An X-ray column swivels on a turntable, and the control must know when it stands at 0 or ±90 degrees. This part turns with the column and trips one of three fixed sensors.

- It hangs under a turning disc, 15.9 thick, on a radius of 114 mm from the swivel axis. The disc has one countersunk M5 hole there, for a 25 mm screw.
- The fixed deck lies 24.4 mm below the disc.
- The sensors stand on the deck, 10 high, their inner faces at radius 124. They are inductive and sense steel up to 4 mm to the side.
- No load but its own weight; dry room; 120 a year.

An inductive sensor wants steel close by, and a round target looks the same however it is turned on its single screw. So this is a piece of 16 mm round S235 bar, sawn to length and tapped.

- **Diameter 16:** the outer side reaches radius 122, which leaves a 2 mm gap to the sensors, half their range.
- **Length 22:** the lower end hangs 2.4 mm over the deck and covers 7.6 of the sensor's 10 mm height.
- **Thread:** blind M5, 11 mm deep, with the core drilled 3 mm further. The screw enters by 9.1 mm, so it clamps before it bottoms.

CAD program (CadQuery, mm):

```python
"""Swivel flag."""

import math
import cadquery as cq

DISC = 15.88
PITCH = {3: 0.5, 4: 0.7, 5: 0.8, 6: 1, 8: 1.25, 10: 1.5, 16: 2, 20: 1.5}  # ISO 261; M20 is a fine thread
DRILL_TIP = 0.3  # length of a drill's point, in diameters
SWIVEL_FLAG_D = 16
SWIVEL_FLAG_L = 22


def thread_depth(d, length, grip):
    return math.ceil(length - grip + 2 * PITCH[d])


def tapped(body, d, length, grip):
    """Threads at their major diameter; a blind one has its core drilled three pitches deeper."""
    depth = thread_depth(d, length, grip)
    core, deep = round(d - PITCH[d] + 0.001, 1), depth + math.ceil(3 * PITCH[d])
    drilled = (
        cq.Workplane("XZ")
        .polyline([
            (0, 0),
            (d / 2, 0),
            (d / 2, -depth),
            (core / 2, -depth),
            (core / 2, -deep),
            (0, -deep - DRILL_TIP * core),
        ])
        .close()
        .revolve(360, (0, 0), (0, 1))
    )
    return body.cut(drilled)


def make_swivel_flag():
    """Stands at one of three sensors when the column is at 0, 90 or -90 degrees. The origin lies on the flag's own axis, at the disc's underside; z points up."""
    flag = cq.Workplane("XY").circle(SWIVEL_FLAG_D / 2).extrude(-SWIVEL_FLAG_L)
    return tapped(flag, 5, 25, DISC)


result = make_swivel_flag()
```
